- The frame of a printing screen lies on top of this part. Turning it by hand brings the frame's upper face level with a mesh line.
- It runs in an upright boss, threaded M8 × 1.25 and 12 mm long. Datum: the boss's top.
- The mesh line is 70.6 mm above the datum. Frames are 25 to 40 mm high, so the supporting face must move between 30.6 and 45.6 mm.
- Room: a vertical plate stands 15 mm behind the axis. Below the boss there are about 60 mm free, measured from the datum.
- Load: 400 N straight down. The setting must not creep.
- Dry workshop, bare hands. One per clamp, 1,500 clamps a year.

A knob and screw in one piece gives a flat support that fingers can turn. It is turned from free-cutting steel 11SMnPb30 and zinc-plated.

The knob is 25 mm across, leaving 2.5 mm to the plate behind, and 19 mm high. A rolled diamond knurl gives grip, and 1 mm chamfers take off its edges.

With a 19 mm knob the screw must stand out 11.6 to 26.6 mm. The shank is 55 mm long, so the boss's full thread stays engaged up to 42 mm out. At the lowest setting needed, the tip is 43 mm below the datum, within the room there.

The M8 thread climbs at about 3°, less than the friction angle of dry steel, so the load cannot turn it. A 6.2 mm neck, 3 mm long, lets the threading tool run out below the knob. It is the weakest section and sees only 400 / 30.2 = 13 MPa when the load is centred.

The model, in build123d:

```python
"""Levelling screw. z = 0 is the knob's underside, which stands 11.6 to 26.6 mm above the boss's top in use."""

from math import cos, radians, sin
from build123d import *

EDGE = 1  # chamfer of the knob's edges and the screw's tip
LEVEL_D = 8
KNOB_D = 25
KNOB_H = 19
KNURL_TEETH, KNURL_TWIST, KNURL_DEPTH = 48, 60, 0.5  # a diamond of 1.6 pitch, rolled
LEVEL_L, LEVEL_NECK_D, LEVEL_NECK_L = 55, 6.2, 3
UP = (Align.CENTER, Align.CENTER, Align.MIN)
DOWN = (Align.CENTER, Align.CENTER, Align.MAX)


def step(point, length, angle):
    return point[0] + length * cos(radians(angle)), point[1] + length * sin(radians(angle))


radii = (KNOB_D / 2 - KNURL_DEPTH, KNOB_D / 2 + KNURL_DEPTH / 5)
with BuildSketch() as teeth:
    Polygon(*[step((0, 0), radii[k % 2], 180 * k / KNURL_TEETH) for k in range(2 * KNURL_TEETH)], align=None)
with BuildPart() as screw:
    Cylinder(KNOB_D / 2, KNOB_H, align=UP)
    chamfer(screw.edges().filter_by(GeomType.CIRCLE), EDGE)
    for hand in (1, -1):  # a diamond knurl
        add(Solid.extrude_linear_with_rotation(teeth.face().rotate(Axis.Z, hand), (0, 0, 0), (0, 0, KNOB_H), hand * KNURL_TWIST), mode=Mode.INTERSECT)
    Cylinder(LEVEL_NECK_D / 2, LEVEL_NECK_L, align=DOWN)
    with Locations((0, 0, -LEVEL_NECK_L)):
        Cylinder(LEVEL_D / 2, LEVEL_L - LEVEL_NECK_L, align=DOWN)
    chamfer(screw.edges().sort_by(Axis.Z)[0], EDGE)

result = screw.part
```
